The doorway in the robot's rear shell has a raw moulded edge with a gate mark on its sill. Cover it with a neat black frame that bags and wrists can rub against.

Measured from the robot's axis at the floor, +y toward the door: the shell's outside has radius 209.7 at height 563 and leans inward by 0.7 degrees going up. It is 3 thick. Its opening runs from x −144 to 144, from height 560 up to the cap, and is open at the top. The cap's seam is a plane through the axis at 836 that falls 20 degrees toward the door; stay 0.4 below it. Behind the opening the door's leaf turns at radius 197.4 beside the sill, with the same lean. Leave at least 270 clear for goods. We build 1,500 robots a year.

Since the cap closes the opening above, the frame is a U: a sill and two jambs. It is moulded in black PC-ABS, tougher than plain ABS where bags rub.

The section is an angle. A 2 mm band lies on the shell's outside, with 0.1 beneath it for adhesive. A 2.4 mm lip lines the cut edge, 0.6 inside it, and reaches 10 in from the skin. That ends about 2.3 short of the turning leaf.

The clear width is 282. On the jambs the band is 8 wide and overlaps the shell by 5; on the sill it is 5 wide and overlaps by 2, enough to hide the gate mark. Near the top the jambs flare outward and run out under the cap's seam.

All inner faces open outward by 1 degree, so the part draws toward the door side. The sill falls outward with them, though too little to shed single drops.

On the jambs the band's outer face meets the inner face at only about 49 degrees, just where wrists and bags rub; left sharp, that edge would scratch. So both long edges of the band's outer face have a radius of 1 mm, and the edge where the lip ends inside the opening has one of 0.5 mm. The lower corners are rounded by 3, inside and out, so that these radii run on from sill to jambs. That leaves the sill flat over a width of 276, still more than the 270 needed.

The part in build123d (millimetres):

```python
"""Jamb trim."""

from functools import cache
from math import cos, radians, sin, tan
from build123d import *

WALL = 3  # of all large mouldings
GAP = 0.4  # at a seam
DRAFT = 1
WAIST_R, WAIST_Z, TAPER, FLARE_ARC = 211, 460, 0.7, 1020
CAP_Z, CAP_SLOPE = 836, 20  # the seam under the cap, on the axis
SILL_Z, JAMB_X, TRIM_W, SILL_W, TRIM_T, TRIM_FLARE, TRIM_LIP = 563, 141, 8, 5, 2, 34, 10
TRIM_CORNER, TRIM_ROUND, TRIM_LIP_ROUND = 3, 1, 0.5  # radii: lower corners, the band's long edges, the lip's inner edge


def sloping(y, z, angle):
    """A plane through (0, y, z) that falls toward the door by angle."""
    return Plane((0, y, z), (1, 0, 0), (0, sin(radians(angle)), cos(radians(angle))))


SEAM = sloping(0, CAP_Z, CAP_SLOPE)


def polar(r, angle):
    return r * cos(radians(angle)), r * sin(radians(angle))


def facing(y):
    """An upright sketch plane at y, seen from the front."""
    return Plane.XZ.offset(-y)


@cache
def body_solid(depth=0):
    """All that lies deeper than depth under the body's skin: a slim cone that flares toward its foot."""
    centre = Vector(WAIST_R, WAIST_Z) + polar(FLARE_ARC, TAPER)
    with BuildPart() as body:
        with BuildSketch(Plane.XZ):
            with BuildLine():
                flare = ThreePointArc(*[centre - Vector(polar(FLARE_ARC + depth, a)) for a in (15, 8, TAPER)])
                top = flare @ 1 + polar(500, 90 + TAPER)
                Polyline(flare @ 1, top, (0, top.Y), (0, (flare @ 0).Y), flare @ 0)
            make_face()
        revolve(axis=Axis.Z)
    return body.part


def doorway(grow, flare):
    """The door opening, grown all round; flare is the draft of its sides, outward if positive."""
    with BuildPart() as way:
        with BuildSketch(facing(150)):
            with Locations((0, SILL_Z - grow + 55 * tan(radians(flare)))):
                Rectangle(2 * (JAMB_X + grow), 400, align=(Align.CENTER, Align.MIN))
        face = way.pending_faces[0]
        extrude(face, amount=-90, taper=-flare)
        extrude(face, amount=40, taper=flare)
    return way.part


def nearest(shape, *points):
    """The shape's edge nearest to each point."""
    return [shape.edges().sort_by_distance(p)[0] for p in points]


opening = doorway(0, DRAFT)
opening = opening.solid().fillet(TRIM_CORNER, nearest(opening, (JAMB_X, 180, SILL_Z), (-JAMB_X, 180, SILL_Z)))
x, top = JAMB_X + TRIM_W, CAP_Z - 48
with BuildPart() as trim:
    with BuildSketch(facing(80)):
        with BuildLine():
            Polyline((0, SILL_Z - SILL_W), (x, SILL_Z - SILL_W), (x, top - TRIM_FLARE - 10))
            flare = Spline((x, top - TRIM_FLARE - 10), (x + 10, top - 6), (x + TRIM_FLARE, top + 14), tangents=((0, 1), (1, 0.6)))
            Polyline(flare @ 1, flare @ 1 + (20, 12), (0, top + 26))  # runs on above the seam, where the rounding can end
            mirror(about=Plane.YZ)
        make_face()
    extrude(amount=-150)
    fillet(nearest(trim, (x, 180, SILL_Z - SILL_W), (-x, 180, SILL_Z - SILL_W)), TRIM_CORNER)
    add(body_solid(-TRIM_T - 0.1), mode=Mode.INTERSECT)
    add(body_solid(-0.1) - doorway(WALL - 0.6, DRAFT), mode=Mode.SUBTRACT)  # leaves a lip that lines the opening
    add(body_solid(TRIM_LIP), mode=Mode.SUBTRACT)
    add(opening, mode=Mode.SUBTRACT)
    # Each rounding starts at the sill and follows the smooth edge up both jambs
    fillet(nearest(trim, (0, WAIST_R + TRIM_T, SILL_Z), (0, WAIST_R + TRIM_T, SILL_Z - SILL_W)), TRIM_ROUND)
    fillet(nearest(trim, (0, WAIST_R - TRIM_LIP, SILL_Z)), TRIM_LIP_ROUND)
    split(bisect_by=SEAM.offset(-GAP), keep=Keep.BOTTOM)

result = trim.part
```
